The body of a robot's wrist, 40 a year. Zero is where the pitch and roll axes cross.

Pitch trunnions bolt to side faces 81 mm left and 36 mm right: 20 mm spigots 2 mm long, four M5 at ±12 along and ±24 up. The hollow roll spindle runs in two 6809 bearings (45 × 58 × 7), from 54 to 61 mm ahead and 23 to 30 behind. Its gear, 64 mm over the teeth, ends 83 ahead. A 48 mm pinion meshes 54 mm to the left, on a 42 mm motor (pilot 25, four M4 on 32) that enters from behind. The pinion's set screw, 67 ahead, must be reachable from above.

A front cover takes M4 at 74 left and 29 right, ±29 up; a rear cap takes M4 at ±26. On top go a camera bracket, on two M4 29 ahead, at 15 and 25 right, and a cable clip, on one M5 18 behind and 16 right. Peak torque is 58 N m in pitch and 30 in roll. It works in rain.

Two bearings, a motor and a gear pair need true common axes, and 40 a year doesn't pay for a casting. I mill it from a 6061 block, from both ends, with the motor's bore cut 85 mm deep from the rear, and anodise it black.

The block is 117 mm wide, as the trunnions ask, 72 high and 114 long. That height leaves 7 mm above and below the bearing seats. A 53 mm bore joins the seats and leaves each ring a 2.5 mm shoulder.

At the front, a 23 mm deep pocket follows both gears, with 1.5 mm round the large one and 1 mm round the pinion. The motor slides into a 43 mm bore up to a 6 mm wall, and is screwed from the gear side. A 46 mm seat at the bore's mouth takes a sealing ring. Six millimetres remain between the motor's and spindle's bores, but only about 2 at the rear, where the sealing ring's seat lies beside the bearing's.

A 6 mm hole from above admits the key for the set screw, and is threaded for a plug.

The model, in CadQuery:

```python
"""Roll housing."""

import math
import cadquery as cq

PITCH = {3: 0.5, 4: 0.7, 5: 0.8, 6: 1, 8: 1.25, 10: 1.5, 12: 1.75, 16: 2, 20: 2.5}  # ISO 261 coarse
CLEAR = {3: 3.4, 4: 4.5, 5: 5.5, 6: 6.6, 8: 9, 10: 11}  # ISO 273
SUNK_HEAD = 2.24  # ISO 10642: head over thread
BEARINGS = {"7000": (10, 26, 8), "6002": (15, 32, 9), "7002": (15, 32, 9), "6202": (15, 35, 11), "6004": (20, 42, 12),
            "6005": (25, 47, 12), "6806": (30, 42, 7), "6809": (45, 58, 7)}  # bore, outside, width
SNUG = 0.01
EDGE = 0.5
MOTORS = {"42": (42, 131, 50, 25, 32, 4), "36": (36, 100, 40, 20, 28, 3)}  # body, length, gearbox, pilot, circle, screw
TRUNNION_SCREWS = [(x, z) for x in (-12, 12) for z in (-24, 24)]
HAND_X, HAND_Y, HAND_Z, HAND_R = (-84, 30), (-81, 36), 36, 8
HAND_SCREWS = [(y, z) for y in (-74, 29) for z in (-29, 29)]
GEAR_ROOM = -61
ROLL_WALL = 6
ROLL_GEAR, ROLL_PINION, ROLL_FACE = 62, 46, 12  # module 1
ROLL_CENTRES = (ROLL_GEAR + ROLL_PINION) / 2
SPINDLE_FRONT = -83
MOTOR_SEAL = (41.5, 46, 4)  # closes the gap round the roll motor
HAND_CAMERA, HAND_BRACKET = (-70, 20), (-22, -48, -82, 80)  # looks over the palm at the jaws; bracket: foot, web, nose, height
HAND_BRACKET_SCREWS = [(HAND_BRACKET[0] - 7, HAND_CAMERA[1] + y) for y in (-5, 5)]
TAIL_CAP_SCREW = 26
WAYS = {"+X": (1, 0, 0), "-X": (-1, 0, 0), "+Y": (0, 1, 0), "-Y": (0, -1, 0), "+Z": (0, 0, 1)}


def polar(r, angle, about=(0, 0)):
    return about[0] + r * math.cos(math.radians(angle)), about[1] + r * math.sin(math.radians(angle))


def ring(pcd, count, start=45, about=(0, 0)):
    return [polar(pcd / 2, start + 360 * k / count, about) for k in range(count)]


def grid(a, b, about=(0, 0)):
    return [(about[0] + i * a / 2, about[1] + j * b / 2) for i in (-1, 1) for j in (-1, 1)]


def spot(way, level):
    """A workplane on the face that looks along way, at that level."""
    origin = tuple(level * abs(c) for c in WAYS[way])
    x_dir = (0, 1, 0) if way[1] == "X" else (1, 0, 0)
    return cq.Workplane(cq.Plane(origin, x_dir, WAYS[way]))


def drill(body, place, points, d, depth):
    return body.copyWorkplane(place).pushPoints(points).hole(d, depth)


def seat_bore(body, place, points, d, depth):
    """Seats with a lead-in."""
    return body.copyWorkplane(place).pushPoints(points).cskHole(d, d + 2 * EDGE, 90, depth)


def tap(body, place, points, m, depth):
    """Blind threads, drilled three pitches deeper."""
    return (
        body.copyWorkplane(place)
        .pushPoints(points)
        .cboreHole(round(m - PITCH[m], 1), m, depth, depth + 3 * PITCH[m])
    )


def countersink(body, place, points, m, depth):
    return body.copyWorkplane(place).pushPoints(points).cskHole(CLEAR[m], SUNK_HEAD * m, 90, depth)


HAND_CLIP = (18, 16)
ROLL_MOTOR_X = GEAR_ROOM + ROLL_WALL
ROLL_SET_X = SPINDLE_FRONT + ROLL_FACE + 4

front, rear = HAND_X
_, seat, width = BEARINGS["6809"]
d, *_, pilot, pcd, m = MOTORS["42"]
axis, pinion = (0, 0), (-ROLL_CENTRES, 0)

housing = (
    cq.Workplane("XY", origin=(front, HAND_Y[0], -HAND_Z))
    .box(rear - front, HAND_Y[1] - HAND_Y[0], 2 * HAND_Z, centered=False)
    .edges("|X")
    .fillet(HAND_R)
)

# gear room: a taut band round the gear and the pinion
gear_r, pinion_r = 33.5, 25
leave = 180 - math.degrees(math.acos((gear_r - pinion_r) / ROLL_CENTRES))
housing = (
    housing.copyWorkplane(spot("-X", front))
    .moveTo(*polar(gear_r, -leave))
    .threePointArc((gear_r, 0), polar(gear_r, leave))
    .lineTo(*polar(pinion_r, leave, pinion))
    .threePointArc((-ROLL_CENTRES - pinion_r, 0), polar(pinion_r, -leave, pinion))
    .close()
    .cutBlind(-(GEAR_ROOM - front))
)

housing = drill(housing, spot("+X", rear), [axis], seat - 5, rear - front)
housing = seat_bore(housing, spot("+X", rear), [axis], seat - SNUG, width)
housing = seat_bore(housing, spot("-X", GEAR_ROOM), [axis], seat - SNUG, width)
housing = drill(housing, spot("+X", rear), [pinion], d + 1, rear - ROLL_MOTOR_X)
housing = drill(housing, spot("+X", rear), [pinion], *MOTOR_SEAL[1:])
housing = tap(housing, spot("+Z", HAND_Z), HAND_BRACKET_SCREWS, 4, 8.5)
housing = tap(housing, spot("+Z", HAND_Z), [HAND_CLIP], 5, 8.5)
housing = drill(housing, spot("-X", GEAR_ROOM), [pinion], pilot, ROLL_WALL)
housing = countersink(housing, spot("-X", GEAR_ROOM), ring(pcd, 4, 45, pinion), m, ROLL_WALL)
housing = tap(housing, spot("-X", front), HAND_SCREWS, 4, 9)
housing = tap(housing, spot("+X", rear), grid(2 * TAIL_CAP_SCREW, 2 * TAIL_CAP_SCREW), 4, 9)
for way, y in zip(("-Y", "+Y"), HAND_Y):
    housing = drill(housing, spot(way, y), [(0, 0)], 20, 2.5)
    housing = tap(housing, spot(way, y), TRUNNION_SCREWS, 5, 12)
housing = drill(housing, spot("+Z", HAND_Z), [(ROLL_SET_X, -ROLL_CENTRES)], 6, 14)  # plugged; a hexagon key reaches the pinion's set screw here

result = housing
```
